A track's road wheels turn with their axles, and each axle end needs a bearing housing on the side plate. Take the plate's face as 0.

The plate is 2 mm thick, with a 34 mm hole on the axle's line and M6 threads 31 mm to either side. The bearing is a 6002, 15 × 32 × 9, with its outer face at 22 mm. It goes in from outside, and on one side of the track only once the axle, 18 mm thick, is in place. Each bearing carries up to 150 N. Two housings face each other across the track, so their tolerances must not squeeze the bearings.

Water will get in and has to get out again. Quantity: 1,800 a year.

The two screws must only clamp, so a 33.85 mm spigot, 1.8 mm long, centres the housing in the plate's hole. A round boss of 44 mm leaves 6 mm of wall round the bearing. The ears are only 12 mm thick against the boss's 22, which saves weight and lets short screws do. Their heads clear the boss by 4 mm.

The finished seat measures 31.98 mm for a light press fit, with a small chamfer to start the ring. It is 9.2 mm deep for a 9 mm bearing. That spare 0.2 mm at each side takes up the tolerances across the track. Behind it, a 27 mm bore leaves a 2.5 mm ledge for the outer ring and 4.5 mm of space round the axle, so water drains.

I mill it from 6061 block and bore the seat on the same machine. A casting would need the same boring afterwards. Tumbling breaks the edges, and anodising protects it. A 10 µm layer grows about 5 µm into the seat from each side, so I bore the seat to 31.99 mm and it ends at 31.98 mm.

The part in CadQuery (millimetres):

```python
"""Oval flange."""

import cadquery as cq
from math import sqrt

CLEAR = {3: 3.2, 4: 4.5, 5: 5.5, 6: 6.6, 8: 9}
BEARING_D = 32
BEARING_W = 9
SHOULDER_D = 27
SEAT_D = BEARING_D - 0.02  # N7
SEAT_DEPTH = BEARING_W + 0.2  # what is spare takes up the tolerances across a track
PILOT_D = 33.85
PILOT_H = 1.8
FLANGE_H = 22
EAR_H = 12
EAR_R = 9
OVAL_D = 44
OVAL_BOLT = 31

FLANGE_BORE = [
    (0, -PILOT_H), (SHOULDER_D / 2, -PILOT_H), (SHOULDER_D / 2, FLANGE_H - SEAT_DEPTH), (SEAT_D / 2, FLANGE_H - SEAT_DEPTH), (SEAT_D / 2, FLANGE_H - 0.5), (SEAT_D / 2 + 0.5, FLANGE_H), (0, FLANGE_H)]


def oval_outline():
    """The outline that a band takes round the middle and the two ears."""
    r = OVAL_D / 2
    # direction from each centre to where the band leaves its circle
    c = (r - EAR_R) / OVAL_BOLT
    s = sqrt(1 - c**2)
    ear_x, ear_y = OVAL_BOLT + EAR_R * c, EAR_R * s
    return (
        cq.Workplane("XY")
        .moveTo(ear_x, -ear_y)
        .threePointArc((OVAL_BOLT + EAR_R, 0), (ear_x, ear_y))
        .lineTo(r * c, r * s)
        .threePointArc((0, r), (-r * c, r * s))
        .lineTo(-ear_x, ear_y)
        .threePointArc((-OVAL_BOLT - EAR_R, 0), (-ear_x, -ear_y))
        .lineTo(-r * c, -r * s)
        .threePointArc((0, -r), (r * c, -r * s))
        .close()
    )


def make_oval_flange():
    body = cq.Workplane("XY").circle(OVAL_D / 2).extrude(FLANGE_H)
    pilot = cq.Workplane("XY").circle(PILOT_D / 2).extrude(-PILOT_H).faces("<Z").edges().chamfer(0.3)
    bore = cq.Workplane("XZ").polyline(FLANGE_BORE).close().revolve(360, (0, 0), (0, 1))
    bolts = (
        cq.Workplane("XY")
        .pushPoints([(-OVAL_BOLT, 0), (OVAL_BOLT, 0)])
        .circle(CLEAR[6] / 2)
        .extrude(EAR_H)
    )
    return oval_outline().extrude(EAR_H).union(body).union(pilot).cut(bore).cut(bolts)


result = make_oval_flange()
```
